Four light coil springs centre the rocking suspension of a delivery robot. Both ends of each spring need a seat, and one design should serve top and bottom.

- Spring: 25 mm outside, 3 mm wire, pressing with 15 to 140 N as the suspension rocks 4 degrees
- Lower place: a blind hole, 8 mm in diameter and 6 mm deep, midway across the top of an aluminium beam that is 20 mm wide, with its edges rounded by 1 mm
- Upper place: an 8 mm hole through a 3 mm deck, with only 3 mm free beyond the sheet
- Each seat takes up 2 mm of height between spring and metal
- Must go in by hand, without tools or fasteners
- Wet, with road dirt
- 8,000 a year

The spring never lets go, since at least 15 N remains at full rock. The seat therefore needs no fastener: an easy peg is enough, and the preload holds it in.

The peg is 7.7 mm in an 8 mm hole and 5.5 mm long. It stops short of the blind hole's floor, and stands only 2.5 mm past the 3 mm deck, inside the 3 mm allowed. Its end is pointed so that it finds the hole while the deck is lowered.

A 26 mm flange, 2 mm thick, carries the whole coil. Above it a ring of 18.2 mm guides the spring's 19 mm bore with 0.4 mm all round, 7 mm high and tapered for entry.

The flange overhangs the beam by 3 mm on either side, and there the wire's middle lies 2 mm beyond the flat. Even all 140 N on one side would bend the flange with only 280 N mm / 12.5 mm³ = 22 MPa, about a third of acetal's yield strength.

At 8,000 a year I mould it in acetal, which takes up little water and slides well on the wire. Ring and peg are both hollow, which keeps the walls near 2 mm and avoids sink marks.

The part in FreeCAD (millimetres):

```python
"""Spring seat."""

import FreeCAD as App
import Part
from FreeCAD import Vector

SEAT_HOLE = 6
SPRING_OD = 25
SPRING_WIRE = 3
SEAT_T = 2
SEAT_PEG = 8
SHEET = 3


def turned(points):
    """Revolves a profile of (radius, z) about the z axis."""
    wire = Part.makePolygon([Vector(r, 0, z) for r, z in points + points[:1]])
    return Part.Face(wire).revolve(Vector(0, 0, 0), Vector(0, 0, 1), 360)


def make_spring_seat():
    """Its pointed peg finds its hole and is an easy fit: the spring's preload holds it in."""
    guide, peg, tip = SPRING_OD / 2 - SPRING_WIRE - 0.4, SEAT_PEG / 2 - 0.15, 0.5 - SEAT_HOLE
    return turned([(0, tip), (peg - 2, tip), (peg, 0.2 - SHEET), (peg, 0), (SPRING_OD / 2 + 0.5, 0), (SPRING_OD / 2 + 0.5, SEAT_T), (guide, SEAT_T), (guide - 0.6, SEAT_T + 7), (guide - 2.4, SEAT_T + 7), (guide - 2.4, SEAT_T),
                   (peg - 1.8, SEAT_T), (peg - 2.2, tip + 2.2), (0, tip + 2.2)])


result = make_spring_seat()
Part.show(result)
```
